Above the window of a small liquid cell, this wall hides the liquid's surface from the beam and forms one side of the filling mouth. Taking the foot and upright axis as datums, it stands on the window's top at 20 mm and ends at the rim, 45 mm up. Its inner face is 5 mm from the axis and its outer face 6.25 mm; the cell is 12.5 mm wide. Two fused-silica side walls, 10 mm wide, fit between this wall and its opposite, and leave a mouth 10 mm square. The beam reaches 21 mm high, while the liquid stands at 20.96 mm. Pipette tips enter by hand, and a thumb may press on the rim with 50 N. The wall is wetted by samples and ethanol and steamed at 121 °C. Yearly need: 4,000.

The beam reaches above the liquid's surface, so the wall must be opaque right down to its lower edge. Black quartz glass does this without a coating that could come off into the sample, and it fuses to the side walls without glue.

The piece is diced from wafer as a 12.5 × 25 × 1.25 mm rectangle. Inside the rim, a bevel 0.5 mm deep at 30° widens the mouth by 0.29 mm on this side and turns a badly aimed tip inwards. Outside, the rim has 0.4 mm and the upright corners 0.3 mm. The flat left on the rim is 0.56 mm wide and about 11.7 mm long, so a 50 N thumb gives 7.6 MPa in compression, which is low for silica. The lower outer edge has only 0.1 mm, to keep the joint over the window wide.

CAD program (build123d, mm):

```python
"""Upper face. Front or back of the upper body: the mask above the aperture.

Drawn lying flat: rim on y = 0, lower edge at y = 25, inner face on z = 0, outer face up.
"""

from math import radians, tan
from build123d import *

WIDTH = 12.5  # standard cuvette, for a holder of 12.65 to 13
HEIGHT = 45  # standard cuvette
PATH = 10  # standard light path between the windows; also the square of the mouth
WALL = (WIDTH - PATH) / 2
BEAM_Z = 15  # standard beam height; the aperture is centred on it
SLOT_H = 10
SEAM_Z = BEAM_Z + SLOT_H / 2  # top of the lower unit, and lower edge of the mask
UPPER_H = HEIGHT - SEAM_Z
LEAD_IN, LEAD_ANGLE = 0.5, 30  # bevel inside the mouth: depth, and angle from upright
LEAD_W = LEAD_IN * tan(radians(LEAD_ANGLE))
MOUTH_R = 0.5  # corners of that bevel, at the rim
END_BEVEL = 0.4  # rim: outer edge and both corners
CORNER_BEVEL = 0.3
SEAM_BEVEL = 0.1
ON_END = (Align.CENTER, Align.MIN)


def top_edges(part):
    return part.faces().sort_by(Axis.Z)[-1].edges()


def outer_plate(height):
    """A wall of full width, with two of the cell's upright corners."""
    with BuildPart() as plate:
        with BuildSketch() as outline:
            Rectangle(WIDTH, height, align=ON_END)
            chamfer(outline.vertices().group_by(Axis.Y)[0], END_BEVEL)
        extrude(amount=WALL)
        chamfer(top_edges(plate).sort_by(Axis.Y)[0], END_BEVEL)
        chamfer(top_edges(plate).filter_by(Axis.Y), CORNER_BEVEL)
        chamfer(top_edges(plate).sort_by(Axis.Y)[-1], SEAM_BEVEL)
    return plate.part


def lead_in():
    """The cut that runs unbroken round the inside of the mouth."""
    with BuildPart() as cut:
        with BuildSketch(Plane.ZX.shift_origin((0, 0, -PATH / 2))):
            RectangleRounded(PATH + 2 * LEAD_W, PATH + 2 * LEAD_W, MOUTH_R)
        extrude(amount=LEAD_IN, taper=LEAD_ANGLE)
    return cut.part


with BuildPart() as face:
    add(outer_plate(UPPER_H))
    add(lead_in(), mode=Mode.SUBTRACT)

result = face.part
```
